- Rear closure of a mobile robot's battery bay. It comes off when the battery is changed or its wiring is serviced.
- Datum: the floor plate's upper face as z = 0, and the middle of the robot as y = 0.
- Neighbouring panels lie in the same plane, with edges at y ±388 and above at z 783.5.
- M5 threads in the frame behind it: y −330, 0 and 330, at z 15 and z 768. The lower three are in a sill 30 high, which is bolted on the floor plate across the bay and can be taken off.
- The battery leaves through the bay on feet 686 wide.
- It carries the battery isolator at (260, 353) and the charging socket at (140, 353). Both have 22 mm threaded stems with 12 mm of thread.
- One person must be able to lift it away. Splashes, knocks, daily plugging.
- 100 a year.

The hatch is opened rarely and by a technician, so it is screwed on; hinges would only add parts in the battery's way. It is one flat sheet of 2 mm DC01, laser cut and powder coated. At 774 × 782.5 mm it weighs about 9.5 kg, which one person can handle.

It stands on the floor plate and keeps 1 mm to the panels on each side and above. Removing it frees the whole width between the neighbouring panels, well over the battery's feet. The sill behind the lower screws still stands 30 mm high in the battery's way, so it must be unbolted from the floor plate before the battery can slide out.

Six 5.5 mm holes take M5 screws, three along the bottom and three along the top. Two 22.3 mm holes hold the isolator and the socket, and the thin sheet leaves 10 mm of their stems for the nuts. They come away with the hatch, so their leads must be unplugged or long enough to lay it aside.

The part in CadQuery (millimetres):

```python
"""Battery hatch, in its place on the robot: z counts from the ground, so the floor plate's upper face is at z = 422. The outside looks toward -x."""

import cadquery as cq

CLEAR = {3: 3.4, 4: 4.5, 5: 5.5, 6: 6.6, 8: 9, 10: 11, 12: 13.5}  # ISO 273, medium
HALF_LONG, HALF_WIDE = 480, 420  # half the robot's length and width
FLOOR_Z = (412, 422)
SKIN = 2
TUBE = 30
DOOR_Z = (1205, 1573)
GAP = 1
SILL_Z = 437
DOOR_RAIL_Z = 1190
CROSS_SCREWS_Y = (-330, 0, 330)
ISOLATOR_AT = (260, 775)
CHARGE_AT = (140, 775)

HATCH_SCREWS = [(y, z) for y in CROSS_SCREWS_Y for z in (SILL_Z, DOOR_RAIL_Z)]


def make_battery_hatch():
    width = 2 * (HALF_WIDE - TUBE - SKIN - GAP)
    bottom, top = FLOOR_Z[1], DOOR_Z[0] - GAP / 2
    return (
        cq.Workplane("YZ", origin=(-HALF_LONG, 0, 0))
        .moveTo(0, (bottom + top) / 2)
        .rect(width, top - bottom)
        .pushPoints(HATCH_SCREWS)
        .circle(CLEAR[5] / 2)
        .pushPoints([ISOLATOR_AT, CHARGE_AT])
        .circle(22.3 / 2)
        .extrude(SKIN)
    )


result = make_battery_hatch()
```
